Top cover of a clear instrument box that only keeps hands and dirt off. Datum: the middle of its top face; mm.

- Panes 8 thick stand below it, flush with an outline of 424 × 646, corner radius 21. Their top edge is 35 down. Foam tape 1 thick lies behind them.
- M4 screws come through the panes 43 down: on the ends at ±35 and ±105 from the middle, on the sides at ±60, ±180 and ±268.
- Metal sleeves of 14 pass the end walls at ±147 and ±177, 17 down at the front and 20 at the rear. They must not touch the cover between 0 and 40 °C.
- A rubber nut, body 12.7, steadies each side, 22 forward of the middle and 19 down.
- The box is raised into a frame with 3 of room all round.
- It hangs on an aluminium carrier inside it, 358 below the datum. The carrier's pads, which the sleeves meet, stand 1 behind the end walls and reach up to about 6.5 below the datum.
- Instruments visible from above. One a year.

Nothing rests on this cover but itself, so clear acrylic will do. For one piece I rout it from a thick plate; a moulded lid would need a tool. The cutter leaves the pocket floors matt, so I sand and buff them clear.

The top is 5 mm thick between ribs 6 wide and 11 deep, which form 3 × 4 pockets. That keeps a span of about 400 mm stiff and still clear to look through. The rim is 18 mm thick where the sleeves and rubber nuts pass.

Inside the panes stands a lip, 9 mm thick and 16 high. It is set in 9 mm from the outline, for 8 of pane and 1 of tape, and takes the 20 M4 screws.

The sleeve holes are 16 mm, which leaves 1 mm all round. From the middle to the outer sleeve, 20 K moves acrylic less than 0.2 mm against aluminium. Up or down it is 0.3 mm, over the 341 mm from where the box hangs to the front sleeves. Together that is less than 0.4 mm, so they stay clear. A 6 mm bevel round the top edge leads the box into its frame.

The part in FreeCAD (millimetres):

```python
"""Vault lid."""

import FreeCAD as App
import Part
from FreeCAD import Vector

BAY_WIDE, BAY_Y, BAY_R, BAY_GAP = 430, (-304, 348), 24, 3  # the opening of the frame; the gap all round the vault, which the lid's bevel leads in
VAULT_WIDE, VAULT_Y, VAULT_Z, VAULT_R = BAY_WIDE - 2 * BAY_GAP, (BAY_Y[0] + BAY_GAP, BAY_Y[1] - BAY_GAP), (355, 738), BAY_R - BAY_GAP
VAULT_LONG, VAULT_MID = VAULT_Y[1] - VAULT_Y[0], sum(VAULT_Y) / 2
PANE = 8
LIP_HIGH = 16
LIP_THICK = 9
TAPE = 1
LIP_INSET = PANE + TAPE
LID = dict(high=35, bevel=6, ledge=16, floor=5, inset=18)
CELLS, CELL_RIB, CELL_R = (3, 4), 6, 8
END_SCREWS, SIDE_SCREWS, RETURN_SCREW = (70, 4), (120, 4), 55  # pitch and count along a rim; from the end
MOUNTS = {"front top": (-1, 721, LID["inset"]), "front low": (-1, 409, PANE), "rear top": (1, 718, LID["inset"]), "rear low": (1, 440, PANE)}
RIB_X = 162
MOUNT_PITCH = 30
SLEEVE_HOLE = 16
SIDE_MOUNT_Z = 719
WELL_NUT = (12.7, 16)


def at_face(origin, out):
    """A point on a face, with the direction out of the part."""
    return Vector(*origin), Vector(*out)


def hole(place, radius, depth):
    """A drill that goes into the part from a place on its face."""
    origin, out = place
    return Part.makeCylinder(radius, depth, origin, -out)


def rounded_block(wide, long, radius, high, middle):
    """A block with rounded upright edges, on the middle of its base."""
    block = Part.makeBox(wide, long, high, middle - Vector(wide / 2, long / 2, 0))
    return block.makeFillet(radius, [e for e in block.Edges if e.BoundBox.ZLength > high / 2])


def spaced(pitch, count):
    return [pitch * (k - (count - 1) / 2) for k in range(count)]


def grid_cells(wide, long, counts):
    """Size and middles of the pockets that fill a rectangle, with ribs between them."""
    pitch = [(size + CELL_RIB) / count for size, count in zip((wide, long), counts)]
    places = [(x, y) for x in spaced(pitch[0], counts[0]) for y in spaced(pitch[1], counts[1])]
    return [p - CELL_RIB for p in pitch], places


MOUNT_XS = [side * (RIB_X + way * MOUNT_PITCH / 2) for side in (-1, 1) for way in (-1, 1)]


def rim_places(z, inset):
    """The screws round a rim of the vault, on a face that lies inset from its outside."""
    along = [*spaced(*SIDE_SCREWS), RETURN_SCREW - VAULT_LONG / 2, VAULT_LONG / 2 - RETURN_SCREW]
    return [*[at_face((x, end * (VAULT_LONG / 2 - inset), z), (0, end, 0)) for end in (-1, 1) for x in spaced(*END_SCREWS)],
            *[at_face((side * (VAULT_WIDE / 2 - inset), y, z), (side, 0, 0)) for side in (-1, 1) for y in along]]


def vault_outline(inset):
    return VAULT_WIDE - 2 * inset, VAULT_LONG - 2 * inset, max(VAULT_R - inset, CELL_R)


def tray_cells(inset, floor, ledge):
    """The pockets between the ribs; this lid has no bosses for them to go round."""
    size, places = grid_cells(*vault_outline(inset)[:2], CELLS)
    return [rounded_block(*size, CELL_R, ledge - floor, Vector(x, y, floor)) for x, y in places]


def tray(high, bevel, ledge, floor, inset):
    """The lid upside down, a bevelled, ribbed tray with a lip for the panes: z = 0 is its top face, +z points down into the box, and the front is at -y."""
    part = rounded_block(*vault_outline(0), high, Vector(0, 0, 0))
    part = part.makeChamfer(bevel, [e for e in part.Edges if e.BoundBox.ZMax < 0.01])
    lip = rounded_block(*vault_outline(LIP_INSET), LIP_HIGH, Vector(0, 0, high))
    part = part.fuse(lip).removeSplitter()
    part = part.cut(rounded_block(*vault_outline(LIP_INSET + LIP_THICK), high + LIP_HIGH, Vector(0, 0, ledge)))
    part = part.cut(tray_cells(inset, floor, ledge)).removeSplitter()
    return part.cut([hole(place, 4 / 2, LIP_THICK + 1) for place in rim_places(high + LIP_HIGH / 2, LIP_INSET)])


LID_HOLES = [at_face((x, end * VAULT_LONG / 2, VAULT_Z[1] - z), (0, end, 0)) for name, (end, z, _) in MOUNTS.items() if "top" in name for x in MOUNT_XS]
LID_NUTS = [at_face((side * VAULT_WIDE / 2, -VAULT_MID, VAULT_Z[1] - SIDE_MOUNT_Z), (side, 0, 0)) for side in (-1, 1)]


def make_vault_lid():
    lid = tray(**LID)
    holes = [hole(place, SLEEVE_HOLE / 2, LID["inset"] + 1) for place in LID_HOLES]
    nuts = [hole(place, WELL_NUT[0] / 2, LID["inset"] + 1) for place in LID_NUTS]
    return lid.cut(holes + nuts).removeSplitter()


result = make_vault_lid()
Part.show(result)
```
